This upper body of an SFP28 optical plug (200,000 a year, 70 °C) carries 90 N from cord to latch. With x behind the nose and z below the label face, in mm, it forms the 13.55 × 8.55 section to a parting at z 5.15, all of the first 8, a nose opening 11.9 × 10.4 deep, and a catch 2.6 wide, 0.65 high at x 45; it ends at x 57.5. It seats a 24.4 × 10.6 label, a board (11.4 wide, face z 2.25, R0.9 notches x 24), a 6 square, 1.5 thick heat pad (x 25.4), a cover from below (toe 8 wide, x 7.1–8, z 6.1–7) on M1.6 screws (x 41, ±4.2), a cord anchor on z 4.65 (hexagon 5, x 52.4–53.9), a boot lip (Ø6, x 55.5–56.5), a shielding collar from x 38.5, a 0.3 hood from x 47.5, and a 5 wide release strip with Ø1.5 springs at ±4.85, whose R1 curled ends (x 42.9) must rise 1 in 2.5 of rearward travel.

So many seats in one small body call for casting: hot-chamber zinc, drilled, tapped and nickel plated. The nose is open to the label face, so the mould needs no slide. Below the parting, the back of the nose (x 8), floor and side walls alike, leans 1° forward going down, as draft for the lower die half. A 1° rearward lean, parallel to the cover's front, would be a 0.04 mm undercut. The cover's front keeps that lean for its own die, so the gap between the two widens by 0.12 mm down to the underside.

The catch is solid with the body. Its root is 3.8 mm², so 90 N shears it at 23 MPa. It stands on a wall between two grooves for the strip's ends. Each groove has a 23° ramp: 2.5 × tan 23° = 1.06 mm of rise. Pocket ends stop the strip at both ends of its travel.

Two tapered posts in the notches locate the board. The ledges stay 0.15 mm off its face, so a thicker card still fits. The pad's nest has its floor at z 1.05, which leaves 1.2 mm for a 1.5 mm pad, a 20% squeeze.

Under the label the wall is 0.7 mm. The anchor's hexagonal pocket stops pull and twist. Screw holes are tapped 3.25 mm deep.

The part in build123d (millimetres):

```python
"""Shell. The nose is at x = 0 and the label face, upward, at z = 0; the brief's x and z are negative here."""

from math import radians, sin, tan
from build123d import *

WIDTH, HEIGHT, STOP_X, REAR_X = 13.55, 8.55, -47.5, -57.5
NOSE_X, NOSE_HALF, NOSE_FLOOR = -10.4, 5.95, -6.1
POST_X, POST_L, POST_W, POST_H = -45, 2.65, 2.6, 0.65
TAPER_L, TAPER_TOP, TAPER_BOTTOM = 5.6, 1.15, 0.75
LIP_X, LIP_Z = -2.2, -7.1
SEAM_Z = -5.15
SEAM_X = -8
SEAM_R = 1
WAIST_X, WAIST_STEP, LAND_HALF, BLOCK_HALF, BLOCK_TOP = -38.5, 0.1, 3.25, 6.35, 0.4
WAIST_HALF, WAIST_TOP, WAIST_BOTTOM = WIDTH / 2 - WAIST_STEP, -WAIST_STEP, WAIST_STEP - HEIGHT
DRAFT_OUT = 1
DRAFT_IN = 2.5
FIT = 0.05
LABEL_X = -24.5
LABEL_L = 24.4
LABEL_W = 10.6
LABEL_R = 0.5
LABEL_Z = -0.15
ROOM_X, ROOM_HALF, ROOM_TOP, THROAT_HALF, LEDGE_HALF = -11.8, 5.95, -0.85, 5, 5
PASSAGE_HALF, SLACK_X, SLACK_HALF, SLACK_TOP = 1.7, (-51.5, -43.6), 5.6, -2.4
TOE_L, TOE_HALF, TOE_Z = 0.9, 4, -7
SCREW_X = -41
SCREW_Y = 4.2
SCREW_D = 1.6
TAP_DRILL, TAP_DEPTH, DRILL_DEPTH = 1.25, 3.25, 3.8
CARD_Z = -2.25
BOARD_W = 11.4
NOTCH_X = -24
NOTCH_R = 0.9
LEDGE_Z = CARD_Z + 0.15  # room for a card of 1.1: the thermal pad holds any card against the cover's posts
CHIP_X = -25
PAD_X = CHIP_X - 0.4
PAD_W = 6
PAD_T = 1.5
PAD_SQUEEZE = 0.3
SLIDER_T = 0.2
SLIDER_R = 0.8
PLAY = 0.15
SLIDE = 0.1
BLADE_HALF, FLEX_X, CURL_X = 2.5, -50.4, -42.9
BLADE_Z = -0.1
TAIL_Z = -0.45
CURL_R = SLIDER_R + SLIDER_T
RAMP_ANGLE = 23
ROCK = 0.2
HOOD_T = 0.3
HOOD_NOTCH = 3.3
LANCE_X = -54.95
LANCE_Y = 4.75
LANCE_L = 1.3
LANCE_W = 1.4
POCKET_X = (-56.3, -48.2)
ARM_Y = (HOOD_NOTCH + FIT, 4)
WING_L = 0.7
SPRING_X = (-55.2, POCKET_X[1] - WING_L)
SPRING_Y = 4.85
SPRING_D = 1.5
COLLAR_END = 3.7
HOOK_Z = -0.45  # its ends hook into slots of the shell
FINGER_LINE = [(WAIST_X - 0.15, 0), (-43.4, 0), (-46, 0.45), (-47.3, 0.25)]  # x, and rise from the band
FINGER_ROOT = FINGER_LINE[1][0] + 0.3
CORD_Z = -4.65
BOOT_NECK, BOOT_LIP_D, BOOT_LIP_X = 5.2, 6, (-56.5, -55.5)
FLANGE_X = (-53.9, -52.4)
FLANGE_AF = 5
BARREL_D = 3.8
SEATS = [  # from x, to x, radius
    (REAR_X, BOOT_LIP_X[0], BOOT_NECK / 2),
    (BOOT_LIP_X[0], BOOT_LIP_X[1] + FIT, BOOT_LIP_D / 2 + FIT),
    (BOOT_LIP_X[1], SLACK_X[0] + 0.5, BARREL_D / 2 + FIT),
]


def block(x0, x1, half, z0, z1, ys=(0,), draft=DRAFT_IN, r=0.4, mode=Mode.SUBTRACT, coved=False):
    """A drafted pocket or pad with round corners, at full size on z0; coved: round at z1 too."""
    with BuildPart() as prism:
        with BuildSketch(Plane(((x0 + x1) / 2, 0, z0), (1, 0, 0), (0, 0, z1 - z0))):
            Rectangle(x1 - x0, 2 * half)
        extrude(amount=abs(z1 - z0), taper=draft)
        fillet([e for e in prism.edges() if abs(e.center().Z - z0) > 0.01 and (coved or abs(e.center().Z - z1) > 0.01)], r)
    with Locations([(0, y) for y in ys]):
        add(prism.part, mode=mode)


def across(points, half, mode=Mode.SUBTRACT):
    """A side outline (x, z), run across the plug."""
    with BuildSketch(Plane.XZ) as side:
        Polygon(*points, align=None)
    extrude(side.sketch, half, both=True, mode=mode)


def lean(depth):
    return depth * tan(radians(DRAFT_OUT))


SCREWS = [(SCREW_X, y) for y in (-SCREW_Y, SCREW_Y)]


def envelope():
    """The body of both castings, and the waist that collar and hood sit on, widest at the seam."""
    lengths = [(WAIST_X, 0, WIDTH / 2, 0, -HEIGHT, 0.2), (REAR_X, WAIST_X, WAIST_HALF, WAIST_TOP, WAIST_BOTTOM, 0.4)]
    with BuildPart() as body:
        for x0, x1, half, top, bottom, r in lengths:
            side = [(half - lean(SEAM_Z - bottom), bottom), (half, SEAM_Z), (half - lean(top - SEAM_Z), top)]
            with BuildSketch(Plane.YZ.offset(x0)) as section:
                Polygon(*side, *[(-y, z) for y, z in side[::-1]], align=None)
                corners = section.vertices().group_by(Axis.Y)
                fillet(corners[0] + corners[-1], r)
            extrude(amount=x1 - x0)
        across([(REAR_X, SEAM_Z), (REAR_X + lean(7), SEAM_Z + 7), (REAR_X - 1, SEAM_Z), (REAR_X + lean(7), SEAM_Z - 7)], WIDTH)
    return body.part


def under_seam(gap):
    """All that lies on the cover's side of the stepped seam."""
    with BuildPart() as below:
        with BuildSketch(Plane.XZ) as side:
            # The front leans forward going down, so that the lower die half draws from behind the nose
            Polygon((REAR_X - 1, SEAM_Z - 5), (SEAM_X - gap + lean(5), SEAM_Z - 5), (SEAM_X - gap, SEAM_Z), (REAR_X - 1, SEAM_Z), align=None)
            fillet(side.vertices().sort_by(Axis.X)[-2], SEAM_R)  # the corner at the seam
        extrude(amount=WIDTH, both=True)
    return below.part


def flange(play=0, mode=Mode.ADD, z=0):
    """The anchor's hexagon, which keeps the cord from twisting the fibres."""
    with BuildSketch(Plane.YZ.offset(FLANGE_X[0] - play)) as hexagon, Locations((0, z)):
        RegularPolygon(FLANGE_AF / 2 + play, 6, major_radius=False, rotation=30)
    extrude(hexagon.sketch, FLANGE_X[1] - FLANGE_X[0] + 2 * play, mode=mode)


def seats(open_down):
    """The seats of boot and anchor, as U-slots in the shell and as arcs in the cover."""
    for x0, x1, r in SEATS:
        with BuildSketch(Plane.YZ.offset(x0)) as section:
            with Locations((0, CORD_Z)):
                Circle(r)
                if open_down:
                    Rectangle(2 * r, 1, align=(Align.CENTER, Align.MAX))
        extrude(section.sketch, x1 - x0, mode=Mode.SUBTRACT)
    flange(FIT, Mode.SUBTRACT, CORD_Z)


tapped = True

with BuildPart() as shell:
    add(envelope())
    add(under_seam(0), mode=Mode.SUBTRACT)
    # Nose: lead-in tapers, the room for the host's connector, and the seat of the cover's toe
    across([(-TAPER_L, 0), (-lean(4), -TAPER_TOP), (0, SEAM_Z), (-lean(2.6), TAPER_BOTTOM - HEIGHT), (-TAPER_L, -HEIGHT), (1, -HEIGHT - 1), (1, 1)], WIDTH)
    block(NOSE_X, 2, NOSE_HALF, NOSE_FLOOR, 1, draft=-DRAFT_OUT, r=0.2)
    block(LIP_X, 2, NOSE_HALF, NOSE_FLOOR, LIP_Z)
    block(SEAM_X - 1, SEAM_X + TOE_L + PLAY, TOE_HALF + PLAY, NOSE_FLOOR, TOE_Z)
    across([(NOSE_X, -0.5), (NOSE_X, 0), (NOSE_X - 1.2, 0)], NOSE_HALF)
    block(LABEL_X - LABEL_L / 2 - PLAY, LABEL_X + LABEL_L / 2 + PLAY, LABEL_W / 2 + PLAY, 0, LABEL_Z, r=LABEL_R)
    # Rooms for the board, with its ledges and the two posts that alone locate it, and for the fibres
    block(WAIST_X, ROOM_X, ROOM_HALF, SEAM_Z, LEDGE_Z)
    block(WAIST_X + 0.8, ROOM_X - 1.2, LEDGE_HALF, LEDGE_Z, ROOM_TOP, coved=True)
    block(ROOM_X - 1, NOSE_X + 1, THROAT_HALF, SEAM_Z, LEDGE_Z)
    block(ROOM_X, NOSE_X + 1, THROAT_HALF - 2 * PLAY, LEDGE_Z, -1.1)
    with Locations([Pos(NOTCH_X, s * BOARD_W / 2, LEDGE_Z) * Rot(180, 0, 0) for s in (-1, 1)]):
        Cone(NOTCH_R - 0.1, NOTCH_R - 0.2, 1.6, align=(Align.CENTER, Align.CENTER, Align.MIN))
    block(SLACK_X[1] - 1, WAIST_X + 1, PASSAGE_HALF, SEAM_Z, SLACK_TOP - 0.5, coved=True)
    block(*SLACK_X, SLACK_HALF, SEAM_Z, SLACK_TOP, coved=True)
    seats(open_down=True)
    # Heat pedestal above the board, with the pad's nest
    seat, nest = CARD_Z + PAD_T - PAD_SQUEEZE, PAD_W / 2 + 0.25
    block(PAD_X - nest - 0.7, PAD_X + nest + 0.7, nest + 0.7, ROOM_TOP, seat - 0.5, mode=Mode.ADD)
    block(PAD_X - nest, PAD_X + nest, nest, seat - 0.5, seat)
    # Lands under latch and hood, the ribs and notches that stop the hood, and the slots for the collar's hooks
    block(STOP_X - 0.5, WAIST_X + 0.5, LAND_HALF, WAIST_TOP, 0, mode=Mode.ADD)
    block(REAR_X + 0.1, STOP_X, BLOCK_HALF, WAIST_TOP - 0.1, BLOCK_TOP, mode=Mode.ADD)
    block(FLEX_X + FIT, STOP_X - FIT, HOOD_NOTCH - FIT, BLOCK_TOP, BLOCK_TOP + HOOD_T, r=0.2, mode=Mode.ADD)
    block(LANCE_X - LANCE_L - FIT, LANCE_X + 0.5, LANCE_W / 2 + FIT, BLOCK_TOP, 0, (-LANCE_Y, LANCE_Y), r=0.1)
    block(FINGER_ROOT - SLIDE, FINGER_LINE[0][0] + SLIDE, 0.35, 0, HOOK_Z - SLIDE, (SLIDE - COLLAR_END, COLLAR_END - SLIDE), r=0.1)
    # The slider's groove with the ramp that touches its curls, the pockets whose ends stop it, and the springs' pockets
    floor, tail, slope = BLADE_Z - SLIDER_T / 2 - FIT, TAIL_Z - SLIDER_T / 2 - ROCK, radians(RAMP_ANGLE)
    centre = BLADE_Z + SLIDER_T / 2 - CURL_R
    pit, front, step = centre - CURL_R - FIT, CURL_X + CURL_R + SLIDE, FLEX_X - 0.3
    foot, crest = (CURL_X - CURL_R / sin(slope) + (centre - z) / tan(slope) for z in (pit, floor))
    across([(front + 0.1, 1), (front, pit), (foot, pit), (crest, floor), (step, floor), (step - 0.05, tail), (REAR_X, tail), (REAR_X, 1)], BLADE_HALF + SLIDE)
    block(POCKET_X[0], step, ARM_Y[1] + SLIDE, BLOCK_TOP, tail, draft=DRAFT_OUT, r=0.1)
    block(step - 1, POCKET_X[1], (SPRING_Y - HOOD_NOTCH + FIT) / 2, BLOCK_TOP, tail, [s * (SPRING_Y + HOOD_NOTCH - FIT) / 2 for s in (-1, 1)], draft=DRAFT_OUT, r=0.1)
    block(SPRING_X[0], POCKET_X[1], SPRING_D / 2 + SLIDE, BLOCK_TOP, TAIL_Z - SPRING_D / 2, (-SPRING_Y, SPRING_Y), draft=DRAFT_OUT, r=0.1)
    # Latch post, SFF-8432: square behind, ramped in front, on a wall between the prongs
    across([(crest, pit), (front + 0.2, pit), (front + 0.2, 0), (POST_X, 0), (POST_X, floor), (crest, floor)], POST_W / 2, Mode.ADD)
    with BuildSketch(Plane.XY):
        Polygon((POST_X, -POST_W / 2), (POST_X + POST_L, -0.15), (POST_X + POST_L, 0.15), (POST_X, POST_W / 2), align=None)
    extrude(amount=POST_H)
    across([(POST_X + 1, POST_H), (POST_X + POST_L, 0.05), (POST_X + POST_L, POST_H)], POST_W / 2)
    if tapped:  # M1.6
        with Locations([Pos(x, y, SEAM_Z) * Rot(180, 0, 0) for x, y in SCREWS]):
            Hole(SCREW_D / 2, TAP_DEPTH)
            Hole(TAP_DRILL / 2, DRILL_DEPTH)

result = shell.part
```
